Fourteen joints of a small robot turn on a drive's output at one side and on this pin at the other; at 200 robots a year that makes 2,800 pins. From the inner face of the fork's cheek, a 5 mm bore runs 3.2 mm outward, with a 0.5 mm by 45 degree chamfer at its outer end and a 0.4 mm flare at its inner end. Across a 0.5 mm gap the other way lies a plastic housing with a reamed 4 mm hole, 2.2 mm deep, and the drive's case begins 3.0 mm from the datum. The pin is pushed in from outside after the joint is together, stays fast in the cheek and turns in the housing without grease. It carries about 10 N, must not stand out of the cheek, and has to come out again when a drive is changed. For that, a 2 mm wide slot runs through the housing's floor from the hole to 5.5 mm from its axis, covered by the cheek, and a groove in the floor, as wide and 1.2 mm deep, leads to it under the drive from the window for the drive's lead; a 1.8 mm screwdriver goes in along the groove and through this slot to lever the pin outward.

A dry journal against plastic calls for acetal, and a round, smooth one for turning. One chucking from bar makes the whole profile, and parting off leaves the head's flat end.

The journal is 3.92 mm in diameter, 0.08 mm under its hole, and 2.8 mm long. It fills the housing's hole and stops 0.2 mm short of the drive. With 10 N at the middle of the hole, 1.6 mm from the cheek, bending is 10 x 1.6 / 5.9 = 2.7 MPa, which is little for acetal.

The seat is 5.04 mm in diameter, a light press in the 5 mm bore. Just before the inner face it has a barb of 5.15 mm, which springs out into the flare and holds the pin, yet is low enough to be levered back. A 5.5 mm head with a 45 degree underside sits in the outer chamfer, flush with the cheek, and stops the pin at its depth. The journal's tip is chamfered 0.3 mm to find its hole.

The part in build123d (millimetres):

```python
"""Idler pin."""

from build123d import *

LEAD_IN = 0.4
IDLER_CHEEK = 3.2
PIN_HEAD, PIN_BORE, PIN_SINK, PIN_PRESS, PIN_BARB = 5.5, 5, 0.5, 0.04, 0.15
JOURNAL_D = 3.92
JOURNAL_L = 2.8
PIN_CHAMFER = 0.3


def pin_profile():
    """Radius and height, from the journal's tip to the head. The cheek's inner face lies on z = 0."""
    journal, seat, barb, head, c = JOURNAL_D / 2, (PIN_BORE + PIN_PRESS) / 2, (PIN_BORE + PIN_BARB) / 2, PIN_HEAD / 2, PIN_CHAMFER
    sunk = lambda r: (r, PIN_SINK + PIN_BORE / 2 - r - IDLER_CHEEK)
    return [(journal - c, JOURNAL_L), (journal, JOURNAL_L - c), (journal, 0), (PIN_BORE / 2 - 0.1, 0), (barb, -c), (seat, -LEAD_IN), sunk(seat), sunk(head), (head, -IDLER_CHEEK)]


with BuildPart() as part:
    with BuildSketch(Plane.XZ):
        Polygon((0, JOURNAL_L), (0, -IDLER_CHEEK), *pin_profile()[::-1], align=None)
    revolve(axis=Axis.Z)

result = part.part
```
